- Closes the magnetic path behind the magnets of a wheel motor, and holds them.
- Measured from the magnets' middle, z = 0.
- Magnets: 30 arcs, z = -15 to 15, with their backs at radius 55.95 mm, glued. Pole pitch 11 mm, field about 0.9 T.
- Hub: an aluminium barrel with a 118.2 mm seat and a stopping ledge at z = -16. It runs up to 50 K above assembly temperature.
- A cover's spigot ends at z = 19 on the open side.
- Peak torque 18 N m, both ways, passes from magnets to hub.
- Yearly need: 20,000.

The aluminium hub can't carry flux, so the ring must be steel. Half a pole's flux, 5.5 mm x 0.9 T, runs through the wall. At 3.1 mm that is about 1.6 T, which mild steel carries. S235 tube is already near the shape, and turning gives the true bore and outside that an even air gap needs.

The outside is 118.28 mm, 0.08 tight in the seat. Over 50 K the hub grows about 0.06 mm more than the ring, so about 0.02 mm of grip remains at the nominal sizes. That isn't enough: with the seat and the ring each turned to ±0.0175 mm (IT7), the loosest pair has about 0.015 mm of play when hot, and a smooth ring could turn under the 18 N m. So the outside has a straight knurl, 10 mm long, that ends 1 mm short of the open end. It is rolled up to 118.6 mm, which bites 0.2 mm deep into the seat all round and still passes the hub's 119 mm mouth. In the loosest hot pair about 0.15 mm of that bite remains, and the 18 N m put less than 1 N on each of the 360 ridges. The bore is finished after the rolling, so that it stays true. A lead-in 1 mm long at the ledge end starts the ring straight.

The bore is 112 mm, which leaves 0.05 mm for glue behind the magnets. A lip at the ledge end, 0.8 mm high and 1 mm wide, sets all the magnets at one height. The length of 32 mm covers them with 1 mm over at each end.

The part in build123d (millimetres):

```python
"""Flux ring."""

from build123d import *

RING_SEAT_R = 59.1
LEAD_IN = 0.5
MAGNET_T = 3
AIR_GAP = 0.5
FLUX_RING_L, FLUX_RING_PRESS, MAGNET_STOP = 32, 0.08, 0.8
KNURL_D, KNURL_L, KNURL_RIDGES = 118.6, 10, 360  # carries the torque when the hub is hot
STATOR_R = 52.5
LAMINATIONS, LAMINATION_T = 60, 0.5
STACK_Z = LAMINATIONS * LAMINATION_T / 2
MAGNET_R = STATOR_R + AIR_GAP
FLUX_BORE_R = MAGNET_R + MAGNET_T


def section(corners):
    """A half section in the XZ plane through (r, z) corners; a third number rounds that corner."""
    with BuildSketch(Plane.XZ) as sketch:
        Polygon(*[c[:2] for c in corners], align=None)
        for r, z, radius in (c for c in corners if len(c) == 3):
            fillet(sketch.vertices().sort_by_distance((r, z, 0))[0], radius)
    return sketch.sketch


outer, end = RING_SEAT_R + FLUX_RING_PRESS / 2, FLUX_RING_L / 2
with BuildPart() as flux_ring:
    revolve(section([(FLUX_BORE_R - MAGNET_STOP, -end), (outer - LEAD_IN, -end), (outer, 2 * LEAD_IN - end), (outer, end - LEAD_IN), (outer - LEAD_IN, end),
                     (FLUX_BORE_R + LEAD_IN, end), (FLUX_BORE_R, end - LEAD_IN), (FLUX_BORE_R, -STACK_Z), (FLUX_BORE_R - MAGNET_STOP, -STACK_Z)]), Axis.Z)
    with BuildSketch(Plane.XY.offset(end - 2 * LEAD_IN - KNURL_L)):  # the knurl's ridges, rooted in the wall; the rolled grooves between them aren't drawn
        with PolarLocations(KNURL_D / 2, KNURL_RIDGES):
            Polygon((0, 0), (-0.4, 0.4), (-0.4, -0.4), align=None)
    extrude(amount=KNURL_L)

result = flux_ring.part
```
